Above the door bearing of a robot a short column must clamp the bearing's inner ring and hold up the bracket of the head. The datum is the top of that ring, which is 12 mm inside and 17.1 mm outside. A hollow pivot with a 5.5 mm bore ends 0.3 mm below it, and the bracket's underside lies 25 mm above it, with a 6.6 mm hole on the same axis. The door's hub turns round the column with a bore of 24 mm, and a cable loops round it at 32 mm radius. The head may press down with 100 N. The bracket must come off without loosening the bearing. One per robot, 1,500 a year.

The column may touch only the inner ring, or the door would drag. A diameter of 15.9 mm, a stock bar size, lies between the ring's 12 mm bore and its 17.1 mm outside. It also leaves 4 mm to the turning hub and ample room for the cable.

Its length is the distance from ring to bracket, 25 mm, with both ends faced square so that the ring is clamped evenly. Because the pivot ends 0.3 mm lower, the clamping force goes through the ring and not past it.

An M5 thread runs right through. A screw from below, through the pivot, clamps the bearing; a second from above holds the bracket. With 9 mm of thread each, they end 7 mm apart, so the bracket comes off alone. Aluminium bar is ample for 100 N, which gives less than 1 MPa. The rims have 0.5 mm chamfers.

The part in build123d (millimetres):

```python
"""Pivot cap."""

from build123d import *

SKIRT_Z = 32
DOOR_SHOULDER_Z = 848
DOOR_SHOULDER_R = 48
DOOR_TOP = DOOR_SHOULDER_Z + DOOR_SHOULDER_R
SLOT_Z0 = 282
WALL = 3
THICK = 6.35
DECK = 3.04
CLEAR = {3: 3.4, 4: 4.5, 5: 5.5, 6: 6.6}  # ISO 273 medium
PITCH = {3: 0.5, 4: 0.7, 5: 0.8, 6: 1, 8: 1, 12: 1, 16: 1}  # from M8 up, the fine threads of sensors and buttons
CASTER_H = 100
PILLAR_D, PILLAR_L = 15.875, 99.5  # 5/8 inch bar
CASTER_PLATE_TOP = CASTER_H + THICK
DECK_Z = CASTER_PLATE_TOP + PILLAR_L
DECK_TOP = DECK_Z + DECK
STANDOFF_L = 102
HEAD_Z = 915
BIN_SPACER_L = 24
ROLLER_D = 10
ROLLER_H = 5.5
PIN_D = 5
STOP = (9.525, 22)
ARM_Z = DOOR_TOP - WALL - DECK
STANDING = (Align.CENTER, Align.CENTER, Align.MIN)
FLIP = Rot(180, 0, 0)


def drill(d, points, depth=None):
    with Locations(*points):
        Hole(d / 2, depth)


MOUTH = 0.3  # chamfer at the mouth of a hole


def rod(d, length, thread=0, tapped=0, bore=0, edge=0.5):
    """A chamfered rod: bored or tapped through, or tapped so deep at both ends."""
    with BuildPart() as piece:
        Cylinder(d / 2, length, align=STANDING)
        chamfer(piece.edges().filter_by(GeomType.CIRCLE), edge)
        if hole := bore or thread:
            with Locations(FLIP, (0, 0, length)):
                CounterSinkHole(hole / 2, hole / 2 + MOUTH, tapped or length, counter_sink_angle=90)
        if tapped:
            drill(thread - PITCH[thread], [(0, 0, 0), (0, 0, length)], tapped + 3 * PITCH[thread])
    return piece.part


RODS = {
    "pillar": dict(d=PILLAR_D, length=PILLAR_L, thread=6, tapped=19),
    "pillar_spacer": dict(d=PILLAR_D, length=CASTER_H - SKIRT_Z, bore=CLEAR[6]),
    "scan_standoff": dict(d=PILLAR_D, length=STANDOFF_L, thread=6, tapped=15),
    "sill_spacer": dict(d=9.525, length=SLOT_Z0 - WALL - DECK_TOP, thread=4, tapped=11),
    "bin_spacer": dict(d=12.7, length=BIN_SPACER_L, thread=4),
    "door_stop": dict(d=STOP[0], length=STOP[1], thread=4),
    "pivot_cap": dict(d=PILLAR_D, length=HEAD_Z - ARM_Z, thread=5),
    "roller": dict(d=ROLLER_D, length=ROLLER_H, bore=PIN_D + 0.1, edge=0.4),
}

result = rod(**RODS['pivot_cap'])
```
